- Borders the open front of a robot's sheet-metal housing. It carries a removable cover, and the housing's front is held down through it.
- Datum: centre line at the deck's top face.
- Housing shell, 1.9 mm thick: inner faces 273.1 mm to each side up to a height of 232.5 mm, then 164.1 mm to each side up to 333.5 mm. Its feet lie on the deck and turn in to 235 mm from the centre line. Its bends have an inside radius of 1.9 mm.
- Brow, a fixed strip 1.9 mm thick across the front: from 319.9 mm up. The cover ends 1 mm below it.
- Cover: twelve M6 screws from the front. Heights and distances to each side: 308.4 at 51 and 153; 221.4 at 153 and 262; 118.4 and 14.4 at 262 mm.
- Sill on the deck, right behind: three M6 threads 14.4 mm up, at the centre and 131 mm to each side. Its top is 26 mm up.
- Both hands must reach in to plug connectors on the deck.
- Rain may enter and drains out. 60 a year.

The open end of a thin shell is floppy, and a cover screwed to its bare edge would have nothing to hold. A flat ring that fits inside the shell gives it shape and carries the cover's threads.

It is laser cut in one piece from 3 mm mild steel and welded in flush with the shell's front edge. The border is about 23 mm wide at the sides and steps. That puts the cover's screws near its middle and leaves room for clinch nuts with 11 mm bodies. Twelve such nuts mean no loose nuts behind the cover.

The opening is 500 mm wide below and 282 mm wide in the upper tier, enough for both hands. Its lower edge is 27 mm above the deck, just over the sill, so the sill doesn't narrow it. The three holes over the sill are plain 6.6 mm clearance holes: their screws pass on into the sill and hold the housing down.

CAD program (CadQuery, mm):

```python
"""Housing frame, seen from the front: x runs across from the centre line, y up and z forward.
The deck's top face lies at y = 442.64 (DECK)."""

import cadquery as cq

THIN = 1.9
SHEET = 3.04
CLEAR = {3: 3.4, 4: 4.5, 5: 5.5, 6: 6.6, 8: 9, 14: 15}  # clearance holes
CLINCH = {3: (4.2, 6.3, 1.5), 5: (6.4, 8.7, 2), 6: (8.7, 11, 4)}  # self-clinching nuts: hole, body, height
GASKET_GAP = 1.6
HALF = 275
RIM = 438
DECK = RIM + GASKET_GAP + SHEET
LIP = 25  # from the cover's edge in to the opening
EDGE_Y = 262
NOSE_Y = [EDGE_Y * k / 2 for k in (-2, -1, 0, 1, 2)]
STEP = 677
ROOF = 778
TIER = 166
BROW = 762
SILL_Z = 457
SILL_Y = NOSE_Y[1:-1]
COVER_SCREWS = [
    *[(51 * k, 751) for k in (-3, -1, 1, 3)],
    *[(s * y, 664) for y in (153, EDGE_Y) for s in (-1, 1)],
    *[(s * EDGE_Y, z) for z in (561, SILL_Z) for s in (-1, 1)],
]
SILL_SCREWS = [(y, SILL_Z) for y in SILL_Y]
NUT_HOLE = CLINCH[6][0]


def stepped(wide, tier, low, step, top):
    """A plate with a narrower tier on top, symmetric about the centre line, with sharp corners."""
    right = [(wide, low), (wide, step), (tier, step), (tier, top)]
    left = [(-x, y) for x, y in reversed(right)]
    return cq.Workplane("XY").polyline(right + left).close().extrude(SHEET)


# the inside of the housing: its bends have an inner radius of THIN and an outer radius of 2 * THIN
housing_inside = (
    stepped(HALF - THIN, TIER - THIN, DECK + THIN, STEP - THIN, ROOF - THIN)
    .edges("|Z and (<X or >X or >Y)")
    .fillet(THIN)
    .edges("|Z")
    .edges(cq.selectors.BoxSelector((-TIER, STEP - LIP, -1), (TIER, STEP + LIP, SHEET + 1)))
    .fillet(2 * THIN)
)

wide, tier, low = HALF - LIP, TIER - LIP, DECK + LIP + 2
opening = stepped(wide, tier, low, STEP - LIP, BROW - LIP).edges("|Z").fillet(6)

cover_holes = cq.Workplane("XY").pushPoints(COVER_SCREWS).circle(NUT_HOLE / 2).extrude(SHEET)
sill_holes = cq.Workplane("XY").pushPoints(SILL_SCREWS).circle(CLEAR[6] / 2).extrude(SHEET)

result = housing_inside.cut(opening).cut(cover_holes).cut(sill_holes)
```
